Three of these hold a motor's resolver after it has been turned to its zero, so 4,500 are needed a year. The resolver's flange is 37 mm across and stands 0.5 mm above the aluminium floor round it; its body, 34.5 mm across, rises inside. Each piece gets one M3 screw, 21.4 mm from the axis, in a thread 6 mm deep, and the room's wall is 24.5 mm from the axis. It must press on the flange whatever the tolerances are, and must not disturb the resolver's magnetic field.

A flat washer that clears the wall is at most 6.2 mm across and laps the flange by only 0.2 mm. A longer flat piece would slope from the flange down to the floor, by about 5°, and bend the screw. This clamp touches in two places only: its inner end lies on the flange, and a heel at its outer end stands on the floor. The screw between them squeezes both, even if the flange stands a little higher or lower.

Heel and screw fix the force: about 40 % of the screw's pull lands on the flange, since the screw stands nearer to the heel. The heel is made by a relief 0.5 mm deep, milled from the inner end to 23.2 mm from the axis.

The blank is laser cut from 3 mm stainless 304, which is practically non-magnetic and needs no coating. It spans from 17.5 to 24.3 mm from the axis: 0.25 mm clear of the resolver's body, 1 mm over its flange and 0.2 mm off the wall. An 8 mm width leaves metal beside the 3.4 mm hole.

The model, in CadQuery:

```python
"""Resolver clamp. It stands on its heel and on the resolver's flange, so that the screw between them always squeezes."""

import math

import cadquery as cq

CLEARANCE = {2.5: 2.9, 3: 3.4, 4: 4.5}
REAR_BEARING = (10, 26, 8, 15.1, 15.7)
WAVE_GAP = 2
NEST_Z = 6.5  # depth of the brake's seat, from the face where the aluminium part that also holds the resolver meets the motor's housing
BEARING_FLOAT = 0.5
RESOLVER_Z = NEST_Z + WAVE_GAP + REAR_BEARING[2] + BEARING_FLOAT
FLOOR_Z = RESOLVER_Z + 3.5
FLOOR_R = 21.4
RESOLVER_FLANGE = 4
CLAMP_IN, CLAMP_HEEL, CLAMP_OUT, CLAMP_W, CLAMP_T, CLAMP_R = 17.5, 23.2, 24.3, 8, 3, 0.5
CLAMP_RELIEF = RESOLVER_Z + RESOLVER_FLANGE - FLOOR_Z


def resolver_clamp_blank():
    y = CLAMP_W / 2
    x_in = math.sqrt(CLAMP_IN**2 - y**2)
    x_out = math.sqrt(CLAMP_OUT**2 - y**2)
    return (
        cq.Workplane("XY")
        .moveTo(x_in, -y)
        .lineTo(x_out, -y)
        .threePointArc((CLAMP_OUT, 0), (x_out, y))
        .lineTo(x_in, y)
        .threePointArc((CLAMP_IN, 0), (x_in, -y))
        .close()
        .extrude(CLAMP_T)
        .edges("|Z")
        .fillet(CLAMP_R)
    )


relief = cq.Workplane("XY").box(CLAMP_HEEL, CLAMP_W, CLAMP_RELIEF, centered=(False, True, False))

result = (
    resolver_clamp_blank()
    .cut(relief)
    .faces(">Z")
    .workplane(origin=(FLOOR_R, 0, 0))
    .hole(CLEARANCE[3])
)
```
